- Keeps a loop of cable out of a turning belt drive at the shoulder of a desktop robot arm.
- Datum: the shoulder axis; x forward, y along the axis, z up.
- Cable: Ø7.5, standing in a loop at y 37, from the floor up to z 12 and forward to x 0 with the arm folded. As the arm rises the loop opens, and the cable then crosses the guard's top and front edges. It may lean on the guard with about 5 N.
- Belt pulley and shaft end: on the axis, reaching out to y 29.5.
- Floor: top at z −45, with M3 threads at x −32 and −18, both at y 23.
- Crossbars of the arm sweep over the top, from 42 mm off the axis outward.
- Indoors, dry. 200 a year.

Between the pulley at y 29.5 and the cable's near side at 33.25 there is 3.75 mm. A wall of 1.5 mm sheet fits: it stands from y 31 to 32.5, with 1.5 mm to the pulley and 0.75 mm to the cable.

One laser-cut blank with one bend gives both the wall and a 14 mm foot, which points away from the cable. 5052-H32 takes the 1.5 mm inside radius, and two M3 screws hold the foot.

The wall rises to z 14, just above the loop, and runs forward to x 14. Its upper corners are rounded to 10 mm. The rear one then stays within 38.3 mm of the axis, inside the crossbars' 42 mm.

The cable rubs across the wall's edges as the arm moves, and square ones would wear its jacket. They are therefore rounded to 0.5 mm on the cable's side, while the blank is still flat.

The wall is 32 mm wide at its foot. A 5 N push at its top edge, 59 mm up, bends it about 5 × 59³ / (3 × 70,000 × 9) = 0.54 mm. The foot bends too, over the 8.75 mm from its screws to the wall, and adds 5 × 59² × 8.75 / (70,000 × 9) = 0.24 mm. That makes about 0.8 mm of the 1.5 mm, so it stays off the pulley.

CAD program (CadQuery, mm):

```python
"""Cable guard."""

import cadquery as cq

CLEARANCE = {2: 2.4, 2.5: 2.9, 3: 3.4, 4: 4.5, 6: 6.6}
FLOOR_Z = -54
FLOOR_T = 9
GUARD_Y, GUARD_T, GUARD_FOOT, GUARD_X, GUARD_HEAD, GUARD_R = 32.5, 1.5, 14, (-38, -6), 14, 10  # the guard parts the cable's loop from the belt drive
GUARD_SCREW_X, GUARD_SCREW_Y = (-32, -18), 23
GUARD_EDGE = 0.5  # radius of the edges that the cable rubs across

(back, front), floor, inner, toe = GUARD_X, FLOOR_Z + FLOOR_T, GUARD_Y - GUARD_T, GUARD_Y - GUARD_FOOT
middle = (back + GUARD_HEAD) / 2

section = (
    cq.Workplane("YZ", origin=(back, 0, 0))
    .polyline([(toe, floor), (GUARD_Y, floor), (GUARD_Y, GUARD_HEAD), (inner, GUARD_HEAD), (inner, floor + GUARD_T), (toe, floor + GUARD_T)])
    .close()
    .extrude(GUARD_HEAD - back)
    .edges(cq.selectors.NearestToPointSelector((middle, GUARD_Y, floor)))
    .fillet(2 * GUARD_T)
    .edges(cq.selectors.NearestToPointSelector((middle, inner, floor + GUARD_T)))
    .fillet(GUARD_T)
)

outline = (
    cq.Workplane("XZ")
    .polyline([(back, floor), (front, floor), (front, floor + GUARD_R), (GUARD_HEAD, -GUARD_HEAD), (GUARD_HEAD, GUARD_HEAD), (back, GUARD_HEAD)])
    .close()
    .extrude(-GUARD_Y)
    .edges("|Y and (not <Z)")
    .fillet(GUARD_R)
)

guard = section.intersect(outline)
guard = guard.faces(">Y").edges("not <Z").fillet(GUARD_EDGE)  # the cable's side; the rounding runs on round the bend and under the foot

screws = (
    cq.Workplane("XY", origin=(0, GUARD_SCREW_Y, floor + GUARD_T))
    .pushPoints([(x, 0) for x in GUARD_SCREW_X])
    .circle(CLEARANCE[3] / 2)
    .extrude(-2 * GUARD_T)
)

result = guard.cut(screws)
```
